A motor's terminal box stands on a pedestal on the housing, and this part keeps hose water and dust out of the joint. Take the pedestal's centre as datum.

The pedestal's top is 70 mm along the shaft and 72 mm across it, with a wall only 3 mm wide round a hollow. The box's flat underside covers it. Nine winding leads rise through an opening in the box floor, 59 mm across, its corners cut to leave 39 mm sides before rounding.

Four M4 screws, on a 57 mm square, pull the box down from inside. Round each, the box has a metal stop 7 mm across and 1.5 mm high, which must touch the pedestal because it carries the earth path. The part must stay on the box while that is lowered. The housing runs hot, in 40 °C air. Yearly need: 20,000.

The stops fix the gap at 1.5 mm. A 2 mm sheet is therefore squeezed by 25%, however hard the screws are tightened. Nitrile suits a hosed joint; its life on the hot pedestal is to be tested.

The outline is the pedestal's own, 70 × 72 mm, so the whole 3 mm wall is used for sealing. Water that reached a screw could follow it into the box, so the rubber also runs outside the screws, at least 3 mm wide.

Four 7 mm holes fit round the stops. They leave the earth contact bare and hold the gasket on the box during assembly.

The opening is 59 mm across like the box's, but its sides are 36 mm before rounding, not 39. That leaves 3.2 mm of rubber between the cut corner and each hole. With 39 mm it would be 2.2 mm, too narrow to cut cleanly. A steel-rule die cuts it from flat sheet.

The part in CadQuery (millimetres):

```python
"""Box gasket. It covers the pedestal's top, and its holes hold it on the box's four stops."""

import cadquery as cq

PEDESTAL_L = 70
GASKET_T = 2
BOX_SCREW_PITCH = 57
BOX_STOP_D = 7
BOX_GASKET_OUT = (PEDESTAL_L, 72, 4.5)
BOX_GASKET_IN = (59, 36, 4)


def octagon(width, flat, corner, thickness):
    """A square with its corners cut off, so that its sides keep the length flat."""
    return (
        cq.Workplane("XY")
        .box(width, width, thickness, centered=(True, True, False))
        .edges("|Z")
        .chamfer((width - flat) / 2)
        .edges("|Z")
        .fillet(corner)
    )


length, width, corner = BOX_GASKET_OUT

gasket = (
    cq.Workplane("XY")
    .box(length, width, GASKET_T, centered=(True, True, False))
    .edges("|Z")
    .fillet(corner)
    .faces(">Z")
    .workplane(origin=(0, 0, 0))
    .rarray(BOX_SCREW_PITCH, BOX_SCREW_PITCH, 2, 2)
    .hole(BOX_STOP_D)
    .cut(octagon(*BOX_GASKET_IN, GASKET_T))
)

result = gasket
```
